Outer ring for a separable tapered roller bearing in a wheel hub. Take the back face as datum; it rests on a housing shoulder.

- The housing seat needs an outside diameter of 68.262 mm (+0.025/0) and a ring width of 17.462 mm. The seat's corner has a 1.5 mm fillet, and the shoulder starts at 56 mm diameter.
- 18 rollers bear on the inside along a cone that lies at 20° to the axis and widens away from the back face. Its diameter in the plane of that face is 51.6 mm. They touch from 1.5 to 16.0 mm above it.

A shock thrust of 75 kN toward the back face puts 12.2 kN on each roller. The ring must lift off the rollers by hand, and it runs in grease at up to 100 °C. Yearly need is 200,000, and material cost matters.

Rolling contact under 12.2 kN a roller needs a hard ring, so I use 100Cr6 at 61 HRC. Cut from solid, a blank 70 mm in diameter and 19 mm long would weigh 574 g for a ring of about 137 g. I therefore hot forge a ring, turn it and harden it. Faces, outside and raceway are ground afterwards, and the raceway is honed.

The inside is one plain taper with no lip, so the ring lifts straight off. At the front face the taper leaves a wall of only 2.0 mm. I keep the edge rounds there small, 0.8 mm outside and 0.3 mm inside, which leaves nearly 1 mm of flat and no knife edge.

The back outer edge has a 2 mm radius, to clear the housing's fillet. The 0.8 mm round at the throat ends 1.1 mm above the back face, before the rollers begin to touch.

The part in CadQuery (millimetres):

```python
"""Cup."""

from math import radians, tan
import cadquery as cq

OUTSIDE = 68.262
WIDTH, STAND_BAND = 22.225, 0.2  # 7/8 in: the bearing's inner ring, and the seated bearing
CUP_WIDTH = 17.462  # 11/16 in
STAND = WIDTH + STAND_BAND / 2  # seated, from back face to back face
CUP_ANGLE = 20
CUP_THROAT = 51.6  # the raceway's diameter in the plane of the cup's back face
APEX = STAND + CUP_THROAT / 2 / tan(radians(CUP_ANGLE))
HOUSING_RADIUS = 2  # once ground, still clears a housing fillet of 1.5
CUP_EDGE = 0.8
EDGE = 0.3


def radius_at(angle, z):
    return (APEX - z) * tan(radians(angle))


CUP_SECTION = {
    "throat": (CUP_THROAT / 2, 0),
    "back": (OUTSIDE / 2, 0),
    "front": (OUTSIDE / 2, CUP_WIDTH),
    "mouth": (radius_at(CUP_ANGLE, STAND - CUP_WIDTH), CUP_WIDTH),
}

inner = cq.selectors.RadiusNthSelector(0)
outer = cq.selectors.RadiusNthSelector(-1)

ring = (
    cq.Workplane("XZ")
    .polyline(list(CUP_SECTION.values()))
    .close()
    .revolve(360, (0, 0, 0), (0, 1, 0))
)
ring = ring.faces("<Z").edges(inner).fillet(CUP_EDGE)
ring = ring.faces("<Z").edges(outer).fillet(HOUSING_RADIUS)
ring = ring.faces(">Z").edges(outer).fillet(CUP_EDGE)
ring = ring.faces(">Z").edges(inner).fillet(EDGE)

result = ring
```
